A folding propeller's two blades are held between a hub above and this part below. Measured from the rotor's axis, each blade turns on an M6 bolt 40 mm out, round a steel sleeve 9.9 mm across that stands on this part and is clamped by the bolt; a 21 mm wave washer lies round the sleeve. Four M4 screws on a 31 mm circle, at 45 degrees to the blades, pass through into the motor, and the hub has a 20 mm bore in its middle. At 3,480 rpm a blade pulls outward with 2.4 kN, and its lift bends the joint upward with 25 N m. Between them they load this lower side with up to 3 kN. Spray and rough handling are normal; we need 800 a year.

The load lies in the part's own plane, pulling one bolt away from the other, so a flat plate carries it best. I laser-cut it from 3 mm 7075-T6, ream the two bolt holes, tumble the edges for the hands that fold the blades, and anodise it.

At the blade bolt the plate is 30 mm wide. Less the hole, (30 - 6.1) × 3 = 72 mm², so 3 kN gives 42 MPa. Beside the middle bore 20 × 3 = 60 mm² remain, at 50 MPa. The bolt presses on its hole with 3,000 / (6 × 3) = 167 MPa, well under what 7075 bears.

The two bolt holes are 6.1 mm, because they locate the blades and so affect balance. A laser holds a hole to only about 0.1 mm, which is the bolt's whole play, so these two are cut at 5.8 mm and reamed to size. The four M4 holes are 4.5 mm and only clear their screws.

The middle is 40 mm wide, to leave metal beside the 20 mm bore that continues the hub's. The arms taper to rounded ends 55 mm from the axis, which gives the sleeve and the whole wave washer a flat seat.

The part in OpenSCAD (millimetres):

```openscad
// Hub plate.

$fn = 96;

CLEAR_M4 = 4.5;
M6_CLOSE = 6.1;  // a hole that locates an M6 bolt
BOND = 0.1;  // play of a bonded or bolted round seat
SHAFT_HEAD_D = 20;
HUB_PCD = 31;
HUB_SCREWS = [for (s = [1, -1], t = [1, -1]) [s, t] * HUB_PCD / 2 / sqrt(2)];
PIVOT_X = 40;
HUB_END_R = 15;
HUB_BLOCK = [50, 40];
HUB_PLATE_T = 3;
eps = 0.01;

function xy(c) = [c[0], c[1]];
function unit(v) = v / norm(v);

// The arc that rounds corner c (x, y, radius) between its neighbours.
function corner_arc(before, c, after) =
    let (
        u = unit(xy(before) - xy(c)),
        v = unit(xy(after) - xy(c)),
        half = acos(u * v) / 2,
        centre = xy(c) + unit(u + v) * c[2] / sin(half),
        start = atan2(u[0], -u[1]),
        sweep = 180 - 2 * half,
        steps = ceil($fn * sweep / 360)
    )
    [for (i = [0:steps])
        let (a = start + sweep * i / steps)
        centre + c[2] * [cos(a), sin(a)]];

// A convex face through the counterclockwise corners (x, y, radius).
module rounded(corners) {
    n = len(corners);
    polygon([
        for (i = [0:n - 1])
            each corner_arc(corners[(i + n - 1) % n], corners[i], corners[(i + 1) % n])
    ]);
}

// The corners on one side of the y axis, followed by their images.
function mirrored(corners) = [
    each corners,
    for (i = [len(corners) - 1:-1:0])
        [-corners[i][0], corners[i][1], corners[i][2]]
];

module hub_outline() {
    x = HUB_BLOCK[0] / 2;
    y = HUB_BLOCK[1] / 2;
    end = PIVOT_X + HUB_END_R;
    difference() {
        rounded(mirrored([[x - 10, -y, 20], [end, -12, 11], [end, 12, 11], [x - 10, y, 20]]));
        for (s = [-1, 1])
            translate([s * PIVOT_X, 0])
                circle(d = M6_CLOSE);
        for (p = HUB_SCREWS)
            translate(p)
                circle(d = CLEAR_M4);
        circle(d = SHAFT_HEAD_D + BOND / 2);
    }
}

linear_extrude(HUB_PLATE_T)
    hub_outline();
```
